Please design the free-running rear wheel of a toy rover, 200,000 a year. Distances run outward along the axle from the wheel's inner edge.

The axle's centre is 35 above the floor. The axle is 4 mm steel, knurled to about 4.2 where the wheel grips it, turns with the wheel and ends at 14.5. The chassis bearing, 7.6 across, ends at 2.2 and must not rub on anything but the hub. A fixed 5 mm lamp stands 11 from the axle's centre and reaches to 3.5. Its light has to come out through the wheel's face. A mudguard surrounds the wheel at a radius of 37.

A clear ABS dome closes the face. It is 45.5 across, its rim sits at 15.5 and the inside of its crown is at 19.3. It goes in after the wheel is on the axle, and a finger may press on it.

A child pushes sideways with 30 N at the rim, 27 below the axle. Overall width up to 22.

The lamp stands still while the wheel turns, so the wheel is hollow from behind and open between five spokes. ABS is tough, moulds in one shot and takes the same cement as the dome.

The side push puts 30 x 27 = 810 N·mm on the hub. Spread over five spokes, the worst takes about 2/5 of it, 324 N·mm. At the hub a spoke is 7 deep and about 2 wide, which gives roughly 20 MPa. Outward the spokes get shallower.

The hub is 7.8 across and starts at 2.5, so it just clears the bearing. It grips the axle over 7 mm in a 3.98 bore. The bore is wider before that, so the axle enters freely, and it is closed at 14.5.

A ledge 1.4 wide seats the dome. A ring on the hub takes the press tool, and later backs the dome's crown with 0.3 between them. The tyre is 20 wide, 70 across, with 60 treads.

The part in FreeCAD (millimetres):

```python
"""Rear wheel."""

import math
import FreeCAD as App
import Part
from FreeCAD import Vector

DRAFT = 1
PIN_DRAFT = 0.5
KNURL_FIT = 0.02  # interference of a shaft before its knurl adds about 0.2
WHEEL_R = 35
WHEEL_X, WHEEL_W, DOME_R, TREADS = 37, 20, 23, 60
DOME_SEAT, DOME_WALL, SPOKES = 15.5, 1.2, 5
AXLE_D, AXLE_L, AXLE_SEAT = 4, 103, 7
Z = Vector(0, 0, 1)


def sin(degrees):
    return math.sin(math.radians(degrees))


def cos(degrees):
    return math.cos(math.radians(degrees))


def tan(degrees):
    return math.tan(math.radians(degrees))


def outline(points):
    """A closed polygon."""
    return Part.makePolygon(points + points[:1])


def peg(at, way, d, length, draft=PIN_DRAFT):
    """Feature: a round post, d across where it starts, narrowing by draft."""
    if draft:
        return Part.makeCone(d / 2, d / 2 - length * tan(draft), length, Vector(*at), way)
    return Part.makeCylinder(d / 2, length, Vector(*at), way)


def hole(at, way, d, length, draft=0):
    return peg(at, way, d, length, draft)


def lead_in(at, way, d, size=0.3):
    """Feature: a chamfer at the mouth of a hole."""
    return peg(at, way, d + 2 * size, size + 0.1, 45)


def turned(wire):
    """Feature: a profile (r, z) revolved about z."""
    return Part.Face(wire).revolve(Vector(0, 0, 0), Z, 360)


def make_rear_wheel():
    """z runs outward from the tyre's inner edge."""
    def tread(z, r):
        step = 360 / TREADS
        return outline([Vector((r + rise) * cos(step * (k + f)), (r + rise) * sin(step * (k + f)), z) for k in range(TREADS) for f, rise in ((0, 0), (0.36, 1.4), (0.64, 1.4))])

    def line(*corners):
        return Part.makePolygon([Vector(r, 0, z) for r, z in corners])

    def arc(*corners):
        return Part.Arc(*[Vector(r, 0, z) for r, z in corners]).toShape()

    def spoke_outline(z, inset):
        x1, x2 = DOME_R / 2 + 1.3 - (DOME_R - 1.2) / 2 + inset, DOME_R / 2 + 1.3 + (DOME_R - 1.2) / 2 - inset
        y = 2.2 / 2 - inset
        return outline([Vector(x1, -y, z), Vector(x2, -y, z), Vector(x2, y, z), Vector(x1, y, z)])

    profile = Part.Wire([
        line((WHEEL_R - 1.95, 0), (WHEEL_R, 0), (WHEEL_R - 0.2, 11.5)),
        arc((WHEEL_R - 0.2, 11.5), (WHEEL_R - 2.6, 17.3), (WHEEL_R - 8, WHEEL_W)),
        line((WHEEL_R - 8, WHEEL_W), (DOME_R + 2.7, WHEEL_W), (DOME_R + 2.2, WHEEL_W - 0.7), (DOME_R + 1.5, WHEEL_W - 0.3), (DOME_R + 0.4, WHEEL_W - 0.9), (DOME_R, WHEEL_W - 1.6), (DOME_R, DOME_SEAT),
             (DOME_R - 1.4, DOME_SEAT), (DOME_R - 1.4, DOME_SEAT - 1.3), (DOME_R + 1.3, DOME_SEAT - 1.3), (DOME_R + 1.4, WHEEL_W - 1.8), (WHEEL_R - 8.2, WHEEL_W - 1.5)),
        arc((WHEEL_R - 8.2, WHEEL_W - 1.5), (WHEEL_R - 3.9, 16.3), (WHEEL_R - 2.15, 11.5)),
        line((WHEEL_R - 2.15, 11.5), (WHEEL_R - 1.95, 0)),
    ])
    wheel = turned(profile)
    wheel = wheel.common(Part.makeLoft([tread(-0.1, WHEEL_R - 0.8), tread(WHEEL_W + 0.1, WHEEL_R - 1.25)], True, True))

    spoke = Part.makeLoft([spoke_outline(DOME_SEAT, 0), spoke_outline(DOME_SEAT - 7.5, 7.5 * tan(DRAFT))], True, True)
    envelope = turned(line((0, DOME_SEAT), (0, DOME_SEAT - 7), (4, DOME_SEAT - 7), (DOME_R + 1, DOME_SEAT - 2), (DOME_R + 1, DOME_SEAT), (0, DOME_SEAT)))
    web = spoke.common(envelope)
    webs = [web.rotated(Vector(0, 0, 0), Z, 360 / SPOKES * k) for k in range(SPOKES)]

    ring = WHEEL_W + 0.5 - DOME_WALL - 0.3 - DOME_SEAT - 0.6  # takes the press, and then backs the dome's crown
    wheel = wheel.multiFuse(webs + [
        peg((0, 0, DOME_SEAT + 0.6), -Z, AXLE_D + 3.8, DOME_SEAT - 1.9),
        peg((0, 0, DOME_SEAT + 0.6), Z, AXLE_D + 3.8, ring, DRAFT),
    ]).removeSplitter()
    wheel = wheel.cut(hole((0, 0, DOME_SEAT + 0.6), Z, AXLE_D + 1, ring, -DRAFT))
    wheel = wheel.cut(hole((0, 0, 0), Z, AXLE_D - KNURL_FIT, AXLE_L / 2 - WHEEL_X))
    mouth = (0, 0, AXLE_L / 2 - WHEEL_X - AXLE_SEAT)
    wheel = wheel.cut(hole(mouth, -Z, AXLE_D + 1, 7, -DRAFT))
    wheel = wheel.cut(lead_in(mouth, Z, AXLE_D - KNURL_FIT, 0.4))
    return wheel


result = make_rear_wheel()
Part.show(result)
```
